Between the winding and the steel of a 400 V servo motor's stator, each of twelve slots needs insulation, 72,000 pieces a year. The slot runs through a 93 mm stack, from 18 to 27.5 off the motor's axis along each tooth's centre line (its end walls are square to the teeth, so in the slot's middle they lie at 18.6 and 28.5), between teeth 4.6 wide at 30° pitch, with 0.6 corner radii, save at one corner beside the mouth that is drawn sharp, and a 2 mm mouth toward the bore; wire 0.5 thick is laid in through that mouth, and a 4.6 wide strip then closes it from inside. At each end, coil formers bridge the teeth 2.6 above the steel, and the winding may reach 155 °C.

Every tenth of a millimetre here is taken from the copper, so the liner is aramid paper only 0.25 thick. It is good for 220 °C, well above the winding's 155. A moulded liner would need a thicker wall.

The paper is cut flat by laser and folded hot over a form, so that it keeps the slot's shape and lies against the steel. All its corners have a radius of 0.6 outside and 0.35 inside, also at the corner beside the mouth where the steel is drawn sharp. Paper cannot be folded that sharp, and a sharp corner would stand 0.25 into the steel if that were rounded to 0.6 like the rest. With its radius the liner fits whether the steel there stays sharp or is rounded as well.

At the mouth the two lips leave 1.6 mm open. They overhang each tooth tip by 0.2, which keeps the wire off the tip's edge inside the slot, and they give the closing strip something to lie on. The tip's edges toward the bore stay bare, so the winding needle must carry the wire past them.

The length is 98. That lets 2.5 mm stand out at each end as a creepage path round the sharp end of the stack, and still stays 0.1 below the formers.

CAD program (FreeCAD, mm):

```python
"""Slot liner."""

import FreeCAD as App
import Part
from FreeCAD import Vector
import math

TEETH = 12
PITCH = 360 / TEETH
CORE_L = 93
TOOTH_W = 4.6
SLOT_IN = 18
SLOT_OUT = 27.5
SLOT_R = 0.6
LINER_T, LINER_MOUTH, CUFF = 0.25, 1.6, 2.5  # the liner overhangs the tooth tips and stands out at both ends
LINER_L = CORE_L + 2 * CUFF


def tooth_point(along, across):
    """A point given along and across the tooth that lies half a pitch below +X."""
    return App.Rotation(Vector(0, 0, 1), -PITCH / 2).multVec(Vector(along, across, 0))


def slot_corners(inset=0):
    """Corners of the slot that is centred on +X."""
    near, far, side = SLOT_IN + inset, SLOT_OUT - inset, TOOTH_W / 2 + inset
    lower = [tooth_point(near, side), tooth_point(far, side)]
    stretch = 1 / math.cos(math.radians(PITCH / 2))
    upper = [Vector(p.x, -p.y, 0) for p in lower[::-1]]
    return [Vector(near * stretch, 0, 0), *lower, Vector(far * stretch, 0, 0), *upper]


def slot(inset=0):
    corners = slot_corners(inset)
    face = Part.Face(Part.makePolygon(corners + corners[:1]))
    prism = face.extrude(Vector(0, 0, LINER_L))
    upright = [e for e in prism.Edges if e.BoundBox.ZLength > LINER_L / 2]
    return prism.makeFillet(SLOT_R - inset, upright)


def make_slot_liner():
    mouth = Part.makeBox(4, LINER_MOUTH, LINER_L, Vector(SLOT_IN - 2, -LINER_MOUTH / 2, 0))
    return slot().cut(slot(LINER_T)).cut(mouth)


result = make_slot_liner()
Part.show(result)
```
